- Job: cover the left sole of an inflated toy dinosaur, keep the leg's air out of the works below, and press the leg's cloth hem airtight onto the sole.
- Datum: floor, midway between the feet; x to the tail, y to the toy's right, mm.
- Sole rim, inside, at z = 31: corners (-158, -1), (-150, -128), (-60, -186), (140, -140), (160, -1), rounded 55; it closes in 1.5° downward to a flat ledge at z = 14, 7.6 wide.
- On the ledge: foam 3 thick, to be squeezed by 1, then the hem, 0.5. The hem's 4 mm cord runs inside the pressed line, centred 5.5 from the rim.
- Five tray posts, seats at z = 43 in cups 1.5 deep, at (-137, -70), (125, -32), (-20, -153), (80, -126), (28, -76). Thread-forming 2.6 screws stand 8 out of them.
- Leads below reach z = 49. The drive wheel, 50 across and 14 wide, turns below the deck at (-60, -142) and reaches z = 50.
- Load: 400 Pa on 0.046 m², 18 N down; up to 33 N of pull on the hem.
- 50,000 a year.

The deck must be airtight and press evenly along a long, curved line. An ABS moulding does both in one piece: a closed roof with a skirt all round, 1.6 mm thick and drafted 2° so that it leaves the mould straight.

The skirt's edge height follows from the stack: 14 + 3 - 1 + 0.5 = 16.5 mm. Near that edge its outer face stands 1.3 mm from the rim, which leaves room for the hem, and its inner face clears the cord. A 0.4 mm bevel leads it in past the cloth.

Five bosses reach down to the posts' seats at z = 43. They bottom there, so the posts set the foam's squeeze and not the screwdriver. Each is cored 2.05 mm for the screws. Ribs 8 mm deep run from the four outer bosses to the nearest skirt and carry the screws' pull to the clamped edge. The roof's top is at z = 55 and its underside at 53.4, which leaves 4.4 mm over the leads and 3.4 mm over the wheel.

The part in FreeCAD (millimetres):

```python
"""Left deck."""

import math
import FreeCAD as App
import Part
from FreeCAD import Vector

THIN = 1.6
LEDGE_Z = 14
SOLE = [(-158, -1), (-150, -128), (-60, -186), (140, -140), (160, -1)]
SOLE_R = 55
HEM = 0.5
SEAL = 3
SEAL_SQUEEZE = 1
SKIRT_INSET = 1.7
HEM_Z = LEDGE_Z + SEAL - SEAL_SQUEEZE
SKIRT_Z, SKIRT_LEAD = HEM_Z + HEM, 0.4
DECK_Z, DECK_LEAN, DECK_EDGE = 55, 2, 4
PILOT = 2.05
BOSS = 5.6
DECK_SCREWS = [(-137, 70), (125, 32), (-20, 153), (80, 126), (28, 76)]  # in the right sole; the left is its mirror
TOWER_Z, TOWER_CUP = 43, 1.5  # the deck's bosses stand in cups on the towers


def narrowing(height, draft):
    return height * math.tan(math.radians(draft))


def posts(places, d, z0, z1, draft=1.0):
    """Round bosses or pockets, d across at z0 and narrowing toward z1."""
    height = abs(z1 - z0)
    way = Vector(0, 0, math.copysign(1, z1 - z0))
    return [Part.makeCone(d / 2, d / 2 - narrowing(height, draft), height, Vector(x, y, z0), way) for x, y in places]


def pilots(places, d, z0, z1):
    """Cored holes for thread-forming screws: d across where the thread bites, with a lead-in at z0."""
    return (posts(places, d + 0.05, z0, z1, 0.55)
            + posts(places, d + 0.65, z0, z0 + math.copysign(0.35, z1 - z0), 45))


def screw_bosses(part, places, z0, z1):
    """Bosses from z0 to z1, cored from their free end for a thread-forming screw."""
    bosses = posts(places, BOSS + narrowing(abs(z1 - z0), 1.2), z0, z1, 0.6)
    part = part.fuse(bosses).removeSplitter()
    return part.cut(pilots(places, PILOT, z1, z0))


def sole_outline(inset=0.0, z=0.0):
    """The left sole's outline at height z, so far inside the top of its rim."""
    corners = [Vector(x, y, z) for x, y in SOLE]
    normals = []  # outward, of the side that leaves each corner
    for i, corner in enumerate(corners):
        side = corners[(i + 1) % len(corners)] - corner
        normals.append(Vector(side.y, -side.x, 0).normalize())
    r = SOLE_R - inset
    arcs = []
    for i, corner in enumerate(corners):
        n0, n1 = normals[i - 1], normals[i]
        center = corner - (n0 + n1) * (SOLE_R / (1 + n0.dot(n1)))
        middle = (n0 + n1).normalize()
        arcs.append((center + n0 * r, center + middle * r, center + n1 * r))
    edges = []
    for i, (start, middle, end) in enumerate(arcs):
        edges.append(Part.Arc(start, middle, end).toShape())
        edges.append(Part.LineSegment(end, arcs[(i + 1) % len(arcs)][0]).toShape())
    return Part.Wire(edges)


def round_top(shape, r, z):
    """Fillet the edges that lie at height z."""
    return shape.makeFillet(r, [e for e in shape.Edges if abs(e.CenterOfMass.z - z) < 0.01])


def rib(x, y, way, z0, z1):
    """A rib from the boss at x, y along way, narrowing from z0 to z1."""
    top = 0.7
    bottom = top - narrowing(abs(z1 - z0), 1)
    profile = Part.makePolygon([
        Vector(2, -top, z0), Vector(2, top, z0),
        Vector(2, bottom, z1), Vector(2, -bottom, z1), Vector(2, -top, z0),
    ])
    shape = Part.Face(profile).extrude(Vector(way.Length, 0, 0))
    turn = App.Rotation(Vector(0, 0, 1), math.degrees(math.atan2(way.y, way.x)))
    return shape.transformed(App.Placement(Vector(x, y, 0), turn).toMatrix())


def plain_deck():
    """The left deck: its skirt presses the hem on the seal, and its top shuts the foot off from the works. Ribs carry the screws' pull to the skirt."""
    roof = DECK_Z - THIN
    bosses = [(x, -y) for x, y in DECK_SCREWS]
    edge = sole_outline(SKIRT_INSET + 2)

    lead_z = SKIRT_Z + SKIRT_LEAD
    part = Part.makeLoft([
        sole_outline(SKIRT_INSET + SKIRT_LEAD, SKIRT_Z),
        sole_outline(SKIRT_INSET, lead_z),
        sole_outline(SKIRT_INSET + narrowing(DECK_Z - lead_z, DECK_LEAN), DECK_Z),
    ], True, True)
    part = round_top(part, DECK_EDGE, DECK_Z)

    room = Part.makeLoft([
        sole_outline(SKIRT_INSET + THIN, SKIRT_Z),
        sole_outline(SKIRT_INSET + THIN + narrowing(roof - SKIRT_Z, DECK_LEAN), roof),
    ], True, True)
    room = round_top(room, DECK_EDGE - THIN, roof)
    for x, y in bosses[:-1]:
        nearest = edge.distToShape(Part.Vertex(x, y, 0))[1][0][0]
        way = nearest - Vector(x, y, 0)
        room = room.cut(rib(x, y, way, DECK_Z, TOWER_Z + TOWER_CUP + 1))
    part = part.cut(room)
    return screw_bosses(part, bosses, roof, TOWER_Z)


result = plain_deck()
Part.show(result)
```
